Four feet on a welded frame of mild steel tube carry a 100 kg instrument, about 250 N each; eight are needed a year. Each foot stands on a tube 25 mm wide. The instrument is held there by one M8 screw from above, over the tube's middle, and located in two of the four places by a 6 mm dowel, 16 mm from the screw along the tube. A sensor and its ties lie on the same frame under the instrument and rise 15 mm above the tube. All four feet must end in one plane, although welding distorts the frame.

Welding moves the frame, so the pad is sawn from S235 flat bar 2 mm too thick, welded on, and only then faced, tapped and reamed with its three neighbours in one set-up.

The finished pad is 25 × 50 × 18 mm. The width is the tube's, so nothing overhangs. The height clears the sensor's ties by 3 mm and gives the M8 thread 11 mm of depth, with a drilled hole that ends 3 mm above the tube and leaves it closed.

The dowel's hole is 6 mm and 10 mm deep, with 6 mm of metal to the pad's end. All four pads have it, which keeps them one part, although only two dowels are fitted.

At 250 N a foot, strength decides nothing.

CAD program (CadQuery, mm):

```python
"""Payload pad."""

import cadquery as cq

PITCH = {2.5: 0.45, 3: 0.5, 4: 0.7, 5: 0.8, 6: 1, 8: 1.25, 10: 1.5}  # ISO coarse threads
TAP_DRILL = {2.5: 2.05, 3: 2.5, 4: 3.3, 5: 4.2, 6: 5, 8: 6.8, 10: 8.5}
TUBE_W = 25
PAD_T = 18
PAYLOAD_PAD_L = 50
PAYLOAD_BOLT = 8
PAYLOAD_TAP = 11
PAYLOAD_DOWEL = 6
PAYLOAD_DOWEL_DEPTH = 10
PAYLOAD_DOWEL_Y = 16


def blind_hole(part, position, d, depth):
    return part.cut(cq.Workplane("XY", origin=position).circle(d / 2).extrude(-depth))


def drill_depth(size, depth):
    return depth + 3 * PITCH[size]


def tapped_hole(part, position, size, depth):
    part = blind_hole(part, position, size, depth)
    return blind_hole(part, position, TAP_DRILL[size], drill_depth(size, depth))


pad = cq.Workplane("XY").box(TUBE_W, PAYLOAD_PAD_L, PAD_T, centered=(True, True, False))
pad = tapped_hole(pad, (0, 0, PAD_T), PAYLOAD_BOLT, PAYLOAD_TAP)
pad = blind_hole(pad, (0, PAYLOAD_DOWEL_Y, PAD_T), PAYLOAD_DOWEL, PAYLOAD_DOWEL_DEPTH)

result = pad
```
